- A drone tows a rope whose loop hangs on this pin. A servo draws the pin to drop the rope.
- Datum: the rope's centre, x along the pin toward the servo.
- The pin slides in three dry bushes of 4 mm bore, at x = -7.5 to -3.5, 3.5 to 7.5 and 17.5 to 21.5 mm. The housing ends at 21.5 mm.
- Stroke: 13.3 mm. Open, the pin must clear the gap between -3.5 and 3.5 mm and stay in the other two bushes.
- A 2.94 mm stud joins it to the servo's link at x = 28 mm when shut. The stud allows 3 mm of thickness there, and the link lies flat against one side.
- Load: 80 N at x = 0, or 200 N when the rope snags. The pull along the pin reaches 60 N, or 150 N.
- It runs without grease in dust and dew.
- Yearly need: 200.

Dry bushes need a smooth shaft that does not rust, so the pin is turned from 303 stainless, which cuts cleanly. The flats and the eye are milled afterwards.

The shank is 3.96 mm, 0.04 mm under the bushes' bore. With 200 N midway between bush centres 11 mm apart, it bends with 550 N mm: over 6.1 mm³ that is 90 MPa. Once the tip has left the far bush, the rope hangs 5.5 mm outside the second one, and the stress doubles to 180 MPa, still below the yield of about 240 MPa.

It is 30 mm long from its shoulder at x = 22. Shut, the tip reaches -8, right through the far bush. Open, it stands at 5.3, clear of the gap by 1.8 mm and still in the second bush. A 0.7 mm bevel leads it back into the far one.

The head is 8 mm across and 10 mm long. Two flats leave a 3 mm tongue for the link, with a 3 mm eye 6 mm from the shoulder. The 2 mm of full round left below the flats forms the shoulder.

CAD program (build123d, mm):

```python
"""Release pin. The shoulder lies on z = 0, the pin points down."""

from build123d import *

PIN_D, PIN_L, PIN_TIP = 3.96, 30, 0.7
PIN_HEAD_D, PIN_HEAD_L, PIN_FLAT_L, PIN_FLAT_T, PIN_EYE = 8, 10, 8, 3, 6
LINK_HOLE = 3
UP = (Align.CENTER, Align.CENTER, Align.MIN)
DOWN = (Align.CENTER, Align.CENTER, Align.MAX)

with BuildPart() as pin:
    Cylinder(PIN_D / 2, PIN_L, align=DOWN)
    chamfer(pin.edges().sort_by(Axis.Z)[0], PIN_TIP)
    Cylinder(PIN_HEAD_D / 2, PIN_HEAD_L, align=UP)
    with Locations(*[(0, side * (PIN_FLAT_T + PIN_HEAD_D) / 2, PIN_HEAD_L) for side in (-1, 1)]):
        Box(2 * PIN_HEAD_D, PIN_HEAD_D, PIN_FLAT_L, align=DOWN, mode=Mode.SUBTRACT)
    with Locations(Plane.XZ.shift_origin((0, 0, PIN_EYE))):
        Hole(LINK_HOLE / 2)

result = pin.part
```
